Air leaves a robot vacuum's dust well sideways and must turn down into the suction fan beside it. Design the duct between them. Datum: middle of the fan's round inlet, 21 mm across, on the fan's flat top.

The well's wall is 30.2 mm to the left, leaning 1° toward the fan at the top. Its port is 24 mm wide and 11 mm high, centred 8.5 mm above the datum. A foam gasket, 30 x 17 mm outside and 3 mm thick, surrounds the port and seals when squeezed to 2.2 mm. The fan's top has two pilot holes for ST2.2 tapping screws, 1.7 mm across and 6 mm deep, 19.5 mm to the front and rear of the datum. The robot's deck is 18.1 mm above the fan. Suction reaches 10 kPa, and fine dust must not leak in. 30,000 a year.

Height is the scarce dimension, so the duct is a flat box 17 mm high, which leaves 1.1 mm under the deck. Inside, the passage is 24 x 13.4 mm at its mouth, or 320 mm², and narrows slightly with the draft. It stays larger than the port's 264 mm², so the duct adds no narrower throat before the fan.

I mould it in ABS. One slide cores the passage from its open mouth, and the 21 mm outlet is cored through the floor, so no second piece or glued seam can leak.

The mouth is cut at 1° to match the well's wall and stands 2.2 mm from it, which squeezes the gasket evenly. Its face is at least 30.2 mm wide, so at the sides it covers the gasket's full 3 mm. Above and below the passage the face is only 1.8 mm high: there it squeezes the gasket's outer 1.8 mm, and the inner 1.2 mm lies over the opening. The contact runs unbroken all round, but is that much narrower at top and bottom.

The roof is 1.8 mm thick. At 10 kPa over a 24 mm span its stress is about 0.5 x 0.01 x 24²/1.8² = 0.9 MPa. Small screws through two 2 mm ears hold it to the fan; leakage at that dry joint, and past the gasket's 1.8 mm strips, is to be tested.

The part in CadQuery (millimetres):

```python
"""Fan duct. Leads from the well to a hole in its own floor, whose middle is its origin."""

import math
import cadquery as cq

WALL = 2
DRAFT = 0.75
SMALL_CLEAR_D = 2.5
DECK_Z = 74.5
WELL = (-78, 78, -83.5, 17)
WELL_WALL = 2.6
BIN_GAP = 2.2
PORT_W = 24
FAN_X, FAN_Z = 110.6, (24.4, 53.4)
FAN_DUCT_H = 17
DUCT_EAR = 19.5


def tan(angle):
    return math.tan(math.radians(angle))


def end_wall_x(z, grow):
    """Where the leaning end wall of the well stands at a height, or that of a shape grown from it."""
    return WELL[1] + grow - (DECK_Z - z) * tan(1)


def before_duct(x, z):
    """All that lies before the mouth of a duct whose origin is at x, z; the mouth leans like the well."""
    mouth = [(end_wall_x(z + h, WELL_WALL + BIN_GAP) - x, h) for h in (-30, 60)]
    return cq.Workplane("XZ").polyline([(-80, -30), *mouth, (-80, 60)]).close().extrude(50, both=True)


def duct_room(height, reach=12.5):
    section = cq.Sketch().rect(PORT_W, height - 2 * 1.8).vertices().fillet(1.5)
    return cq.Workplane("YZ", origin=(-30, 0, height / 2)).placeSketch(section).extrude(reach + 30, taper=DRAFT)


half = PORT_W / 2
outline = (
    cq.Sketch()
    .polygon([(-30, -half - 3.4), (14.5, -half - 2), (14.5, half + 2), (-30, half + 3.4), (-30, -half - 3.4)])
    .vertices(">X")
    .fillet(3)
)
ears = cq.Workplane("XY").slot2D(2 * DUCT_EAR + 6, 6, 90).extrude(WALL)
fan_hole = cq.Workplane("XY", origin=(0, 0, -1)).circle(21 / 2).extrude(4)
screw_holes = (
    cq.Workplane("XY", origin=(0, 0, -1))
    .pushPoints([(0, DUCT_EAR), (0, -DUCT_EAR)])
    .circle(SMALL_CLEAR_D / 2)
    .extrude(4)
)

duct = (
    cq.Workplane("XY")
    .placeSketch(outline)
    .extrude(FAN_DUCT_H, taper=DRAFT)
    .union(ears)
    .cut(before_duct(FAN_X, FAN_Z[1]))
    .cut(duct_room(FAN_DUCT_H))
    .cut(fan_hole)
    .cut(screw_holes)
)

result = duct
```
